Inside a 400 V motor controller, the protective earth from the mains inlet must branch to the motor outlet, the filter and the heat sink. One piece joins them.

- Four ring lugs for M4, 0.8 mm thick, each under its own M4 x 8 screw with a 0.9 mm spring washer. Each must come off without loosening another.
- Wires up to 2.5 mm².
- Two plastic posts carry it, 50 mm apart, with holes for 2.9 mm tapping screws. The lugs' screws lie between the posts.
- There is 70 mm of room along the posts' line, centred between them.
- The joints must stay tight and bright for years in a closed box with some dew, under a conveyor's shaking.
- 10,000 a year.

What matters here is a lasting metal joint for each lug. Brass conducts well, does not rust under dew and needs no plating, and C360 taps cleanly. The bar is sawn from drawn 10 x 6 section, then drilled and tapped in a jig.

It is 62 long. Two 3.4 holes at the ends, 50 apart, fix it to the posts. Between them are four M4 threads at 10 pitch, one per lug, so each wire has its own screw.

The thickness follows from the screw: 8 - 0.8 - 0.9 leaves 6.3, which fills all 6 mm of thread. Nuts are not needed, and every screw is driven from the front.

At a thread the section is still (10 - 4) x 6 = 36 mm², fourteen times that of the thickest wire, so the bar is never the weak link in the earth path.

The part in build123d (millimetres):

```python
"""Earth bar."""

from build123d import *

M3_CLEAR = 3.4
EARTH_BAR = (10, 62, 6)
EARTH_PITCH = 10
EARTH_HOLES = [(0, (k - 2.5) * EARTH_PITCH) for k in range(6)]
EARTH_TAPS, EARTH_FIXINGS = EARTH_HOLES[1:-1], [EARTH_HOLES[0], EARTH_HOLES[-1]]

with BuildPart() as bar:
    with BuildSketch():
        Rectangle(*EARTH_BAR[:2])
        with Locations(*EARTH_TAPS):
            Circle(2, mode=Mode.SUBTRACT)  # M4
        with Locations(*EARTH_FIXINGS):
            Circle(M3_CLEAR / 2, mode=Mode.SUBTRACT)
    extrude(amount=EARTH_BAR[2])

result = bar.part
```
